Two conductors per machine, 40 a year, join the ends of a coil to two capacitors in a 13.56 MHz matching network. Current is 20 A at most.

Datum: the coil's middle, x along the coil, y to the rear, z up from the deck. One coil end stands on a ceramic post whose top is at x 38.5, y -40, z 25, with an M5 thread. The capacitor has an M6 thread at x 115, z 50; its end face looks to the rear and lies half the conductor's thickness in front of y = 0. The other pair of points is this one turned half round z, but that capacitor's face also looks to the rear, so either side must be able to bear.

The coil reaches to x 41.5; stay at least 10 away from it. Air inside the cabinet is warm and dry.

At 13.56 MHz current keeps to the outer 0.02 mm or so, so surface counts and thickness doesn't. A flat copper strip, 16 × 1.5, has plenty of surface and holds its shape. Over its 141 mm run I reckon 4 mΩ, or 1.6 W at 20 A. Ten microns of silver keep the surface and the contacts good.

It is laser-cut with its corners in the flat and folded only once. From the post it steps 24 outward, which leaves 13 to the coil, runs back to y = 0, turns up, and then goes across to the capacitor at z 50.

The ends are rounded, with 5.5 and 6.6 holes. The upper leg is centred on y = 0, so the same piece, turned half round, bears on the other capacitor with its other side.

The part in OpenSCAD (millimetres):

```openscad
// Coil strap: about the coil's middle.

$fn = 96;

CAPACITOR_X = 115;
CAPACITOR_RISE = 50;

// coil and straps
COIL_D = 80;
COIL_PITCH = 14;
COIL_TURNS = 5.5;
RF_W = 16;
RF_T = 1.5;

// clearance holes
CLEAR_M5 = 5.5;
CLEAR_M6 = 6.6;

COIL_L = COIL_PITCH * COIL_TURNS;
STANDOFF_H = 25;

x = COIL_L / 2 + 24;
y = -COIL_D / 2;
z = STANDOFF_H + RF_T / 2;
radius = 1.5 * RF_T;  // middle line of the fold

function arc(r, start, end, steps = $fn / 4) =
    [for (i = [0 : steps])
        let (a = start + (end - start) * i / steps)
        [r * cos(a) - radius, r * sin(a) + z + radius]];

// A flat leg with round ends and a screw hole at one of them.
module leg(eye, corner, d) {
    linear_extrude(RF_T, center = true)
        difference() {
            hull()
                for (at = [eye, corner])
                    translate(at) circle(d = RF_W);
            translate(eye) circle(d = d);
        }
}

// The strap's middle, folded from level to upright.
module fold() {
    translate([x, 0, 0])
        rotate([90, 0, 90])
            linear_extrude(RF_W, center = true)
                polygon(concat(
                    [[y, z - RF_T / 2]],
                    arc(radius + RF_T / 2, -90, 0),
                    [[RF_T / 2, CAPACITOR_RISE], [-RF_T / 2, CAPACITOR_RISE]],
                    arc(radius - RF_T / 2, 0, -90),
                    [[y, z + RF_T / 2]]
                ));
}

module coil_strap() {
    union() {
        // coil end
        translate([0, 0, z])
            leg([COIL_L / 2, y], [x, y], CLEAR_M5);

        fold();

        // capacitor end
        rotate([90, 0, 0])
            leg([CAPACITOR_X, CAPACITOR_RISE], [x, CAPACITOR_RISE], CLEAR_M6);
    }
}

coil_strap();
```
